This cap closes the shaft end of a small stepper motor, carries its front bearing and bolts it to the machine. 20,000 a year. Depths run rearward from the mounting face.

- Machine plate: 28 mm square, Ø22 locating hole, four M2.5 screws on a 23 mm square, reaching 3 mm in.
- Four M2.5 tie screws come from the rear on the same axes, with their tips at 3.7 mm, pulling 600 N each.
- Stator: 27.8 mm square, front face at 6.5 mm, honed bore Ø17. The bearing must be true to that bore within 0.035 mm, fits included.
- Bearing: Ø13, from 2.2 to 7.2 mm, sliding fit, 62 N sideways.
- Winding heads stand 3.3 mm forward of the stator, between 9 mm from the axis and an octagon 12.55 mm to its flats and 13.15 mm to its diagonals.
- A preload ring, M14 x 0.5, screws in from the front. Its Ø20.6 flange has its back 1.2 mm in front of the face and moves 0.6 mm either way.

The winding room, hub and flange are awkward to mill and easy to cast, so at 20,000 a year I die cast the cap in A380 and machine only the locating faces, fits, threads and holes.

The 0.035 mm decides the rear. A Ø16.99 spigot, 1 mm long, enters the stator's bore, and the Ø13 seat inside it is turned in the same clamping. The hub's end is cut 0.15 mm back round the spigot, so the cap seats on its outer rim.

The room round the hub is 3.7 mm deep, which leaves 0.4 mm over the winding heads and a floor of at least 2.4 mm. Its octagon, 12.8 and 13.4 mm from the axis, keeps metal in the corners for the screws. Each M2.5 thread runs right through, so one tapped hole serves a mounting screw and a tie screw.

The 1.5 mm high pilot is hollowed to Ø20.7 for the ring's flange, 0.6 mm deeper than the flange's nominal place. Behind it lie 2.6 mm of thread and a relief.

CAD program (build123d, mm):

```python
"""Front cap."""

import math
from build123d import *

FRAME = 28  # NEMA 11 flange
FRAME_R = 2
FLANGE_T = 3.5
HOLE_PITCH = 23  # NEMA 11: four M2.5
TIE_SINK = 2.8
PILOT_D = 22  # NEMA 11 pilot, h8
PILOT_H = 1.5
GROOVE_D = (22.8, 24.2)  # cast relief round the pilot
GROOVE_DEPTH = 0.4
BODY = 27.8  # across the stack and the caps' skirts
BODY_CHAMFER = 1.2
BODY_BLEND = 1.2
STACK_FRONT = 6.5  # the skirt behind the flange holds the tie screws' threads
DRAFT_OUT, DRAFT_IN = 1, 2  # die castings
LEAD_IN = 0.3
BORE_D = 17
BEARING_D = 13
POCKET = (12.8, 13.4)  # octagon: from the axis to its flats and to its diagonals
POCKET_R = 1.5
FRONT_POCKET_DEPTH = 3.7
CAST_FILLET = 0.4
HUB_D = 17.5
SPIGOT_D, SPIGOT_H, SPIGOT_RELIEF = BORE_D - 0.01, 1, 0.15
NUT_OUT = 1.8
NUT_THREAD = 14
THREAD_RELIEF = 1.2
NUT_T = 0.6
NUT_TRAVEL = 0.6  # each way: it takes up the scatter of the stack, the caps, the shaft and the bearings
NUT_ROOM_D, NUT_ROOM_DEPTH = 20.7, PILOT_H - NUT_OUT + NUT_T + NUT_TRAVEL
CAP_RELIEF_D, CAP_THREAD_END = 14.2, 2
TIE_D = 2.5
CORNERS = [(sx * HOLE_PITCH / 2, sy * HOLE_PITCH / 2) for sx in (1, -1) for sy in (1, -1)]


def slope(angle):
    return math.tan(math.radians(angle))


def level(z):
    return Plane.XY.offset(z)


def body_outline(across=BODY):
    """The square of the stack and the caps, with blended chamfers."""
    with BuildSketch() as outline:
        Rectangle(across, across)
        chamfer(outline.vertices(), BODY_CHAMFER)
        fillet(outline.vertices(), BODY_BLEND)
    return outline.sketch


def octagon(size, radius, inset=0):
    flat, diagonal = size
    with BuildSketch() as outline:
        Rectangle(2 * (flat - inset), 2 * (flat - inset))
        Rectangle(2 * (diagonal - inset), 2 * (diagonal - inset), rotation=45, mode=Mode.INTERSECT)
        fillet(outline.vertices(), radius - inset)
    return outline.sketch


def revolved(points):
    """A solid about z from its half section, as (diameter, z)."""
    with BuildPart() as solid:
        with BuildSketch(Plane.XZ):
            Polygon(*[(d / 2, z) for d, z in points], align=None)
        revolve(axis=Axis.Z)
    return solid.part


def winding_room(depth):
    """The cast room for the coil heads, round the bearing hub: from z = 0 to depth."""
    with BuildPart() as room:
        extrude(octagon(POCKET, POCKET_R), amount=depth, taper=DRAFT_IN)
        Cone(HUB_D / 2, HUB_D / 2 + depth * slope(DRAFT_IN), depth, align=(Align.CENTER, Align.CENTER, Align.MIN), mode=Mode.SUBTRACT)
        fillet(room.faces().sort_by(Axis.Z)[-1].edges(), CAST_FILLET)
    return room.part


def spigot_section(seat, way):
    """The hub's end as turned, at a cap's seat on the stack; way points into the bore."""
    end = seat + way * SPIGOT_H
    return [(0, seat - way * SPIGOT_RELIEF), (SPIGOT_D, seat - way * SPIGOT_RELIEF), (SPIGOT_D, end - way * LEAD_IN), (SPIGOT_D - 2 * LEAD_IN, end), (0, end)]


def front_cap_shell(stock=0):
    """Flange and skirt as cast, with stock on the mounting face and on the seat."""
    with BuildPart() as shell:
        with BuildSketch(level(FLANGE_T)):
            RectangleRounded(FRAME, FRAME, FRAME_R)
        extrude(amount=-FLANGE_T - stock, taper=DRAFT_OUT)
        extrude(level(FLANGE_T) * body_outline(), amount=STACK_FRONT - FLANGE_T + stock, taper=DRAFT_OUT)
        add(Pos(0, 0, STACK_FRONT) * Rot(180, 0, 0) * winding_room(FRONT_POCKET_DEPTH), mode=Mode.SUBTRACT)
        if stock:
            extrude(level(STACK_FRONT) * octagon(POCKET, POCKET_R), amount=stock, taper=-DRAFT_IN, mode=Mode.SUBTRACT)
    return shell.part


def pilot_groove(stock=0):
    inner, outer = GROOVE_D
    lean = 2 * slope(10)
    return revolved([(inner - lean * stock, -stock), (outer + lean * stock, -stock), (outer - lean * GROOVE_DEPTH, GROOVE_DEPTH), (inner + lean * GROOVE_DEPTH, GROOVE_DEPTH)])


hub_end = STACK_FRONT + SPIGOT_H
room_floor = NUT_ROOM_DEPTH - PILOT_H
relief_end = CAP_THREAD_END + THREAD_RELIEF
with BuildPart() as cap:
    add(front_cap_shell())
    # pilot and its relief
    add(revolved([(0, 0), (PILOT_D, 0), (PILOT_D, LEAD_IN - PILOT_H), (PILOT_D - LEAD_IN, -PILOT_H), (0, -PILOT_H)]))
    add(pilot_groove(), mode=Mode.SUBTRACT)
    # spigot for the stator's bore
    with BuildSketch(level(STACK_FRONT)):
        Circle(HUB_D / 2 + 1)
    extrude(amount=-SPIGOT_RELIEF, mode=Mode.SUBTRACT)
    add(revolved(spigot_section(STACK_FRONT, 1)))
    # room and thread for the nut, thread relief, seat of the bearing 686
    add(revolved([(0, -PILOT_H), (NUT_ROOM_D, -PILOT_H), (NUT_ROOM_D, room_floor), (NUT_THREAD, room_floor), (NUT_THREAD, CAP_THREAD_END),
                  (CAP_RELIEF_D, CAP_THREAD_END), (CAP_RELIEF_D, relief_end), (BEARING_D, relief_end), (BEARING_D, hub_end - LEAD_IN),
                  (BEARING_D + 2 * LEAD_IN, hub_end), (0, hub_end)]), mode=Mode.SUBTRACT)
    # M2.5 right through: mounting screws from the front, tie screws from the rear
    with Locations(Plane.XY.rotated((180, 0, 0))), Locations(*CORNERS):
        CounterSinkHole(TIE_D / 2, TIE_SINK / 2, depth=STACK_FRONT, counter_sink_angle=90)

result = cap.part
```
